Oil vapour that strays upward from the top jet of a diffusion pump must be caught before it reaches the inlet, by a cold hood that hangs under a water-cooled copper bar, 25 mm wide, across the 220 mm bore. Measured down from the bar's underside on the pump's axis, a hot 6 mm rod ends at 5 mm, a hot jet cap reaches its full 72.7 mm diameter at 52 mm, and a drip shield starts at 63 mm; the jet leaves from a 71 mm circle at 52 mm, outward at 34° to the vertical, and must not be struck or any hot part touched. The hood takes about 30 W by estimate and sheds it through the bar, in vacuum down to 10^-7 mbar; it should shade little of the bore, and 300 a year are needed.

The hood has to stay cold over its whole surface while only its top is cooled, so I make it of copper, 1.5 mm thick. If all 30 W entered at the rim, 60 mm of path with a mean section of 263 mm² would cost 30 × 0.060/(390 × 0.000263) = 18 K. Stainless conducts about 25 times worse.

It is a round shell, and at 300 a year one spinning chuck is cheaper than press dies. The inside corners are 3 mm.

The rim is 82 mm inside, which leaves 4.7 mm round the jet cap. It hangs 3.5 mm below the cap's edge, and the jet passes about 3 mm inside it. At 85 mm outside, the hood covers 57 of the bore's 380 cm².

The flat top, 28 mm across, gives about 520 mm² of brazed contact with the bar. It has a 10 mm centre hole, and the copper is nickel plated.

The model, in OpenSCAD:

```openscad
// Cold cap. Its z = 0 is the inside of the flat top,
// 1.5 mm below the bar's underside.

$fn = 180;

SHEET = 1;
SPIN_R = 3;
SPIN_HOLE = 10;
COLD_CAP = [[SPIN_HOLE / 2, 0], [16, 0], [41, -46], [41, -54]];
COLD_T = 1.5;

// Space inside a spinning, run on past both ends of its profile
// and grown by t, with its corners rounded.
module inside(profile, t = 0) {
    run = 10;
    end = profile[len(profile) - 1];
    offset(r = SPIN_R + t)
        offset(delta = -SPIN_R)
            polygon(concat(
                [[-run, profile[0][1]]],
                profile,
                [[end[0], end[1] - run], [-run, end[1] - run]]
            ));
}

// Section of a spinning, from its inside profile.
module spun(profile, t = SHEET) {
    end = profile[len(profile) - 1];
    intersection() {
        difference() {
            inside(profile, t);
            inside(profile);
        }
        // trim to the hole and the rim
        translate([profile[0][0], end[1]])
            square([end[0] + 2 * t, profile[0][1] - end[1] + 2 * t]);
    }
}

rotate_extrude()
    spun(COLD_CAP, COLD_T);
```
